Two angular-contact bearings, 20 × 37 × 9 mm, carry the cutter end of a 30,000 rpm spindle shaft. They stand back to back with a gap between them. This part fills the gap between their inner rings and turns with the shaft. The journal is 20.003 mm. The outer rings are held 10 mm apart by a stationary ring with a 33 mm bore, which can be ground together with this part. The bearings come with a light preload set for spacers of equal length. Their inner rings are 25.3 mm across, and a seal starts 0.2 mm outside that. A locknut clamps the stack with about 4 kN. The bearings are greased and sealed. Yearly need: 100.

Length is what matters here. If this ring differs from the outer one by a few thousandths, the bearings' preload changes. So it is 10 mm long and ground to one length with its partner.

It is turned from tube in 100Cr6, hardened and then ground, so that the faces stay flat and parallel under the nut. The outside is 25 mm, just under the inner rings' 25.3, so it bears on them almost fully and never reaches the seals. The bore is 20.013 mm, 0.01 over the journal: it slides on by hand, yet sits centrally enough not to upset the balance at 30,000 rpm.

All corners are broken by 0.3 mm. That leaves about 134 mm² of face, and 4 kN on it is 30 MPa, far below what hardened steel bears. A plain ring with no holes or slots also has nothing to unbalance it.

CAD program (CadQuery, mm):

```python
"""Nose inner spacer."""

import cadquery as cq

EDGE = 0.3  # broken edge
PILOT_PLAY = 0.01  # ground pilots, spigots and the bores of turning rings, as H6 on h5
JOURNAL_PRESS = 0.003  # inner rings, which locknuts clamp; each is paired with its journal by the bore marked on it, as the fit adds to the preload

NOSE_BORE = 20
NOSE_JOURNAL = NOSE_BORE + JOURNAL_PRESS
NOSE_SPACER_L = 10
NOSE_COLLAR_D = 25

result = (
    cq.Workplane("XY")
    .circle(NOSE_COLLAR_D / 2)
    .circle((NOSE_JOURNAL + PILOT_PLAY) / 2)
    .extrude(NOSE_SPACER_L)
    .edges("%CIRCLE")
    .chamfer(EDGE)
)
```
